- Hangs a small air reservoir under a drone's body plate.
- Reservoir: a plain cylinder, 40 mm across and 124 mm long, lying level, 150 g. It must come out without taking the holder off the plate.
- Datum: the reservoir's axis, at the holder's middle. The plate's underside is 36 mm above.
- The plate is 4 mm thick and has two 3.4 mm holes, 11 mm to either side of the axis, reached from above only.
- The reservoir must neither turn nor slide, as two hoses hang on it.
- A battery cage stands 2.5 mm beyond the reservoir's outer end and reaches down to 4 mm above the axis. Toward the drone's middle, only loose hoses and leads cross the reservoir's way.
- Landings at 3 g, rotor vibration, dew.
- Five a year.

At 3 g the reservoir pulls with 0.15 x 9.81 x 3 = 4.4 N, so grip against vibration matters more than strength. One clamp ring round the middle does it.

PA12 printed from powder is tough enough to flex each time the ring is opened. The ring is 16 mm wide with a 4 mm wall and a 40.1 mm bore. A 1.6 mm slit at one side, between two ears, lets an M3 screw and nut draw it tight. Loosened, it lets the reservoir slide out toward the drone's middle, once the hose fitting at the outer end is off and the loose hoses are held aside. It clears the ring after 62 + 8 = 70 mm. The other way, the battery cage stops it.

A solid block, 31 mm wide, joins the ring to the plate. It has two 2.3 mm pilot holes, 11 mm deep, for tapping screws from above, so these need no nuts below. Only the holder itself has to be held up until the first screw bites, and later the clamp screw's nut.

The model, in CadQuery:

```python
"""Buffer cradle."""

import cadquery as cq

CLEAR = {2: 2.4, 2.5: 2.9, 3: 3.4, 4: 4.5, 5: 5.5, 6: 6.6}
TAPPING_PILOT = 2.3
BODY_Z = 758  # underside of the bottom plate
CRADLE_W = 16
CRADLE_WALL = 4
CRADLE_HOLES = 11
BUFFER_Z = 722
BUFFER_D = 40

d = BUFFER_D
drop = BODY_Z - BUFFER_Z

outer = d / 2 + CRADLE_WALL
ring = (
    cq.Workplane("XZ")
    .circle(outer)
    .extrude(CRADLE_W / 2, both=True)
    .moveTo(0, drop / 2)
    .rect(2 * CRADLE_HOLES + 9, drop)
    .extrude(CRADLE_W / 2, both=True)
    .moveTo(-(outer + 9) / 2, 0)
    .rect(outer + 9, 12)
    .extrude(CRADLE_W / 2, both=True)
    .moveTo(0, 0)
    .circle(d / 2 + 0.05)
    .extrude(CRADLE_W / 2, both=True, combine="cut")
    .moveTo(-(outer + 9) / 2, 0)
    .rect(outer + 9, 1.6)
    .extrude(CRADLE_W / 2, both=True, combine="cut")
)
ring = (
    ring.copyWorkplane(cq.Workplane("XY", origin=(0, 0, 6)))
    .pushPoints([(-outer - 4, 0)])
    .hole(CLEAR[3], 12)
)
ring = (
    ring.copyWorkplane(cq.Workplane("XY", origin=(0, 0, drop)))
    .pushPoints([(side * CRADLE_HOLES, 0) for side in (-1, 1)])
    .hole(TAPPING_PILOT, 11)
)

result = ring
```
